The 13 g diaphragm pump of a window-cleaning robot buzzes, and must be held so that its vibration doesn't reach the plastic tray under it, whichever way up the robot hangs. Its motor is a plain cylinder, 12 mm across and 20 mm long, whose axis lies level, 11.3 mm above the tray's floor, in line with its hoses; directly under the middle of the motor the tray has a pocket, 12 mm along the axis and 16 mm across, with walls 4.8 mm high. It may get wet, it should go in without tools or fasteners, and the yearly need is 100,000.

One soft block can grip the motor and sit in the pocket, with no screw to carry the buzz across. I press it in EPDM rubber, which stands up to water.

The bore is 11.4 mm for the 12 mm motor, so the pump is pushed in and held by the stretch. The block's foot is 12.6 x 16.6 mm, which is 0.6 mm over the pocket each way. That squeeze holds the 13 g pump in any position.

The foot reaches 11.3 mm below the bore's centre, so the block rests on the floor and sets the pump level with its hoses. Round the motor the block is a 16 mm half circle, which leaves 2.3 mm of rubber. The section is the same all along, so it comes out of a simple mould that parts at one end.

CAD program (CadQuery, mm):

```python
"""Pump cradle. Along Z, about the pump's axis; it stands on its side toward -Y."""

import cadquery as cq

WALL = 2.2
FLOOR_Z = 16  # underside of the tray, from the window's glass
FLOOR_TOP = FLOOR_Z + WALL
HOSE_Z = 29.5
PUMP_MOTOR = (12, 20)
CRADLE = (12, 16)
CRADLE_SQUEEZE = 0.6

radius = CRADLE[1] / 2
half_width = (CRADLE[1] + CRADLE_SQUEEZE) / 2
foot_y = FLOOR_TOP - HOSE_Z

cradle = (
    cq.Workplane("XY")
    .moveTo(radius, 0)
    .threePointArc((0, radius), (-radius, 0))
    .lineTo(-half_width, 0)
    .lineTo(-half_width, foot_y)
    .lineTo(half_width, foot_y)
    .lineTo(half_width, 0)
    .close()
    .moveTo(0, 0)
    .circle((PUMP_MOTOR[0] - CRADLE_SQUEEZE) / 2)
    .extrude((CRADLE[0] + CRADLE_SQUEEZE) / 2, both=True)
)

result = cradle
```
